This part runs through a transformer coil, beside the core limb, and ties the lower clamp to the upper one.

- Datum: the limb's middle, at the lower clamp's hole row. The upper clamp's row is 775 mm higher.
- Each row: two 13 mm holes, 23 mm either side, for spring pins round M10 bolts. The pins reach 5 mm into this part; the last 2 mm taper.
- Behind each row lies a nut bar, held by a countersunk M6 screw on the middle line.
- Passage through the coil: 92 mm wide, 11 mm deep, shared with a 1 mm insulating liner up to 86 mm wide. The part goes in lengthways once core and coil are together.
- The clamps' walls then slide over its ends, 10 mm from the limb's face.
- At half of the places, a 10 mm thick rib on the middle line ends 15 mm above the upper row.
- Pull: 8.6 kN from two of the coil's pressure screws, each set to 3 kN and rising to 4.3 kN as the coil heats, plus 4.5 kN of hanging weight.
- 900 a year.

A pull of 13.1 kN has to pass through a slot 11 mm deep, so the tie is a flat strip: S235, 80 x 6 mm and 811 mm long. It is laser-cut, with the holes drilled in a jig.

The weakest section is at a hole row. Two 13 mm holes and the countersunk one leave 271 mm², so 13.1 kN gives 48 MPa. The pins bear on 3 mm of full diameter: 13.1 kN/(2 x 13 x 3) = 168 MPa, still below yield.

With its 1 mm liner the strip lies on the limb 3 mm clear of the clamps' walls. Both ends are bevelled at 45° on the outer face, so the walls ride over them; the bolts then draw the strip out against the walls. The M6 heads sink below that face, so nothing stands between strip and wall.

The strip ends 18 mm past each hole row. At the top that would strike the rib, so a notch 28 mm wide and 7 mm deep clears it by 4 mm below and 9 mm at each side.

The model, in FreeCAD:

```python
"""Tie plate. Slid through a coil once the core is laced, it takes the pressure screws' force and the hanging weight from clamp to clamp, by two dowels at each end.
It lies on the limb, 3 clear of the clamps' legs as they pass over its bevels, until its bolts draw it out against them.
The origin is midway between the hole rows, 387.5 above the lower one, on the face toward the limb; y points up, and z out to the clamps. PLATE_BOLT_Z gives the rows' heights above the floor."""

import math
import FreeCAD as App
import Part
from FreeCAD import Vector

PLATE_BOLT_X = 23
PLATE_BOLT_Z = (135, 910)
DOWEL_D = 13
TIE_NOTCH = (28, 7, 3)
TIE_PLATE_W, TIE_PLATE_T, TIE_PLATE_END, TIE_BEVEL = 80, 6, 18, 45  # end: past the bolts; bevel in degrees
TIE_PLATE_L, TIE_PLATE_Z = PLATE_BOLT_Z[1] - PLATE_BOLT_Z[0] + 2 * TIE_PLATE_END, sum(PLATE_BOLT_Z) / 2
COUNTERSINK = 14
CLEAR = {6: 6.6, 8: 9, 10: 11, 12: 13.5, 16: 17.5}


def bevelled(width, length, thick, angles):
    """A strip along y, on z = 0, whose two ends lean in toward its top face by these angles."""
    first, last = (thick * math.tan(math.radians(angle)) for angle in angles)
    points = [(-length / 2, 0), (length / 2, 0), (length / 2 - last, thick), (first - length / 2, thick)]
    profile = Part.makePolygon([Vector(-width / 2, y, z) for y, z in points + points[:1]])
    return Part.Face(profile).extrude(Vector(width, 0, 0))


TIE_HOLES, TIE_SCREW_HOLES = ([(x, z - TIE_PLATE_Z) for z in PLATE_BOLT_Z for x in across] for across in ((-PLATE_BOLT_X, PLATE_BOLT_X), (0,)))


def tie_blank():
    wide, deep, radius = TIE_NOTCH
    notch = Part.makeBox(wide, 2 * deep, TIE_PLATE_T, Vector(-wide / 2, TIE_PLATE_L / 2 - deep, 0))
    corners = [e for e in notch.Edges if e.BoundBox.ZLength > TIE_PLATE_T / 2]
    notch = notch.makeFillet(radius, corners)
    return bevelled(TIE_PLATE_W, TIE_PLATE_L, TIE_PLATE_T, (TIE_BEVEL, TIE_BEVEL)).cut(notch)


piece = tie_blank()
for x, y in TIE_HOLES:
    piece = piece.cut(Part.makeCylinder(DOWEL_D / 2, TIE_PLATE_T + 2, Vector(x, y, -1)))

sink = (COUNTERSINK - CLEAR[6]) / 2 / math.tan(math.radians(90 / 2))
for x, y in TIE_SCREW_HOLES:
    piece = piece.cut(Part.makeCylinder(CLEAR[6] / 2, TIE_PLATE_T + 2, Vector(x, y, -1)))
    piece = piece.cut(Part.makeCone(CLEAR[6] / 2, COUNTERSINK / 2, sink, Vector(x, y, TIE_PLATE_T - sink)))

result = piece.removeSplitter()
Part.show(result)
```
